Between a mower engine's vertical shaft and its blade sits this part, which turns at 2,800 rpm and passes on 14 N m, plus the shock of stones. Heights count upward from the blade's upper face. The 25 mm shaft comes down to 4 mm and its 8 mm key to 14 mm, and a belt pulley on the same shaft begins at 46 mm. A centre bolt into the shaft clamps blade, part and pulley together, and two M8 bolts, 27 mm either side of the axis, drive the blade. A fixed belt guard, 2 mm thick with a 76 mm hole, lies at 32 mm. The part must fill that hole against grass, and the guard must drop off over it once the blade is removed. 600 a year.

C45 takes the blade's knocks at the key and threads better than mild steel, and the round form is turned from bar in two chuckings. The part is 46 mm long. As the shaft ends 4 mm above the blade, the centre bolt pulls the whole stack tight before the blade can meet the shaft.

The lower 36 mm is a 72 mm flange. It reaches past the guard's plate and leaves a 2 mm gap all round, and since it is no wider anywhere below, the guard slips off downward. The rest is a 44 mm hub against the pulley.

Two M8 threads, 16 mm deep, take the blade bolts; 14 N m puts only 260 N on each, so the rest is reserve for shock. The keyway is broached right through. Zinc plating keeps wet grass from rusting it.

CAD program (CadQuery, mm):

```python
"""Blade adapter. Keyed to the crankshaft; two M8 bolts drive the blade, and its flange fills the hole in the belt guard"""

import cadquery as cq

SIDES = (-1, 1)  # either side of the axis, along y
PLATE = 4
CRANK_D, CRANK_KEY, CRANK_KEY_TOP = 25, 8, 15.8  # DIN 6885
BLADE_Z = 154
BLADE_BOLT_X = 27
ADAPTER_D = 72
ADAPTER_FLANGE = 36
ADAPTER_HUB = 44
PULLEY_Z = 204
ADAPTER_TAP = 16

ADAPTER_L = PULLEY_Z - BLADE_Z - PLATE

r, flange_r, hub_r = CRANK_D / 2, ADAPTER_D / 2, ADAPTER_HUB / 2
adapter = (
    cq.Workplane("XZ")
    .moveTo(r + 0.5, 0)
    .lineTo(flange_r - 0.5, 0)
    .lineTo(flange_r, 0.5)
    .lineTo(flange_r, ADAPTER_FLANGE)
    .lineTo(hub_r + 0.8, ADAPTER_FLANGE)
    .tangentArcPoint((-0.8, 0.8))
    .lineTo(hub_r, ADAPTER_L - 0.5)
    .lineTo(hub_r - 0.5, ADAPTER_L)
    .lineTo(r + 0.5, ADAPTER_L)
    .lineTo(r, ADAPTER_L - 0.5)
    .lineTo(r, 0.5)
    .close()
    .revolve(360, (0, 0), (0, 1))
)

keyway = cq.Workplane("XY").box(CRANK_KEY_TOP, CRANK_KEY, ADAPTER_L, centered=(False, True, False))
adapter = adapter.cut(keyway)

# tapped M8
bolt_hole = (
    cq.Workplane("XZ")
    .polyline([(0, 0), (4, 0), (4, ADAPTER_TAP), (3.4, ADAPTER_TAP), (3.4, ADAPTER_TAP + 4), (0, ADAPTER_TAP + 6)])
    .close()
    .revolve(360, (0, 0), (0, 1))
)
for s in SIDES:
    adapter = adapter.cut(bolt_hole.translate((0, s * BLADE_BOLT_X, 0)))

result = adapter
```
